In a servo motor, the front bearing must stay put when the driven machine pushes the shaft inward with 490 N. This part holds the bearing's outer ring in its shield. The datum is the bearing's rear face.

- Bearing 40 x 80 x 18. The outer ring's face is flat from 68 to 77.8 diameter; the inner ring and a 50 mm shaft collar turn inside it.
- The shield's face lies 0.2 in front of the datum, with four M4 threads, 11 deep, on an 89 circle, 90° apart.
- A spinning rotor plate, 96 across, starts 13 behind the datum.
- Fixed windings start at 107 diameter, and from 5 behind the datum at 100.
- Inside a closed motor, up to about 100 °C, with no loose particles allowed.
- Yearly need: 12,000.

A flat ring does this, so I blank it from 2.5 mm S355 in one stroke of a compound die, then tumble off the burrs and zinc it.

The bore is 72. That leaves a band 2.9 wide on the outer ring's flat and stays well clear of everything that turns. The outside is 102, which gives 4.25 of metal beyond the screw holes and still clears the windings. The holes are 4.5, for M4.

Because the shield's face lies 0.2 below the bearing's, the ring touches the bearing first and the screws clamp it there.

Each screw takes 490 / 4 = 123 N of the push, about 7 mm from where the bearing presses. If only 15 mm of the ring's length works at each screw, bending is 123 × 7 / (15 × 2.5² / 6) = 55 MPa. Tightening bends the ring more: the screws can pull it down by 0.2, until it meets the shield, and it tips about the rim of the bearing's flat, 5.6 inside the screw circle. At the bore that adds about 210,000 × (0.2 / 5.6) × 1.25 / 36 = 260 MPa. Together that is 315 MPa, still under this steel's yield of 355, but not by much. With 4 mm screw heads the stack is 6.5 high, half the room before the rotor.

CAD program (CadQuery, mm):

```python
"""Bearing retainer."""

import cadquery as cq

CLEAR = {2.5: 2.7, 3: 3.4, 4: 4.5, 8: 9}
ABUTMENT_D = 72
RETAINER_CIRCLE = 89
RETAINER_T = 2.5
RETAINER_OD = 102


def ring(bore, outside, width):
    return cq.Workplane("XY").circle(outside / 2).circle(bore / 2).extrude(width)


retainer = (
    ring(ABUTMENT_D, RETAINER_OD, RETAINER_T)
    .faces(">Z")
    .workplane(origin=(0, 0, RETAINER_T))
    .polarArray(RETAINER_CIRCLE / 2, 0, 360, 4)
    .hole(CLEAR[4])
)

result = retainer
```
